On each end of a 2.99 mm cross pin, something must hold a small ball bearing away from the spindle and also act as the spindle's outer stop. Distances are from the spindle axis, along the pin. The spindle has a flat at 5.5 mm. The bearing starts at 10 mm; its inner ring is 4.3 mm across and its shield starts at 4.4 mm, and the shield must not be touched. Around this part lies a slot 4.6 mm wide in a hardened housing. At the end of travel the slot's round end strikes it between 8.5 and 9.7 mm, with up to 200 N. The sides of the slot must stay clear. Everything turns at 15,000 rpm in a thin film of oil. A holder has two, which makes 3,000 a year.

The part is a plain tube, 4.5 mm long, which fills the distance from flat to bearing.

Its outside diameter of 4.2 mm does two jobs. It stays within the 4.3 mm inner ring, so it can't rub on the shield, and it leaves 0.2 mm to each side of the slot. The 3.05 mm bore slips over the pin and leaves a wall of just under 0.6 mm.

That thin wall takes the blow at the stop over a length of only 1.2 mm, against hardened steel. Soft steel could dent there, so it is turned from heat-treated 42CrMo4 bar. The bore is reamed, the piece is parted off and faced to length, and then blackened. Both ends are the same, so it can't be fitted the wrong way round.

The model, in build123d:

```python
"""Spacer. Z runs outward along the pin from the spindle's flat, 5.5 mm from the spindle axis."""

from build123d import *

roller_from_axis = 10
spacer_d, spacer_bore, pin_flats = 4.2, 3.05, 11  # a spacer bears on the inner ring only
spacer_l = roller_from_axis - pin_flats / 2


def band(inner_d, outer_d, start, length):
    """Half section of a ring."""
    with BuildSketch(Plane.XZ) as section:
        with Locations((inner_d / 2, start)):
            Rectangle((outer_d - inner_d) / 2, length, align=Align.MIN)
    return section.sketch


with BuildPart() as spacer:
    revolve(band(spacer_bore, spacer_d, 0, spacer_l), Axis.Z)

result = spacer.part
```
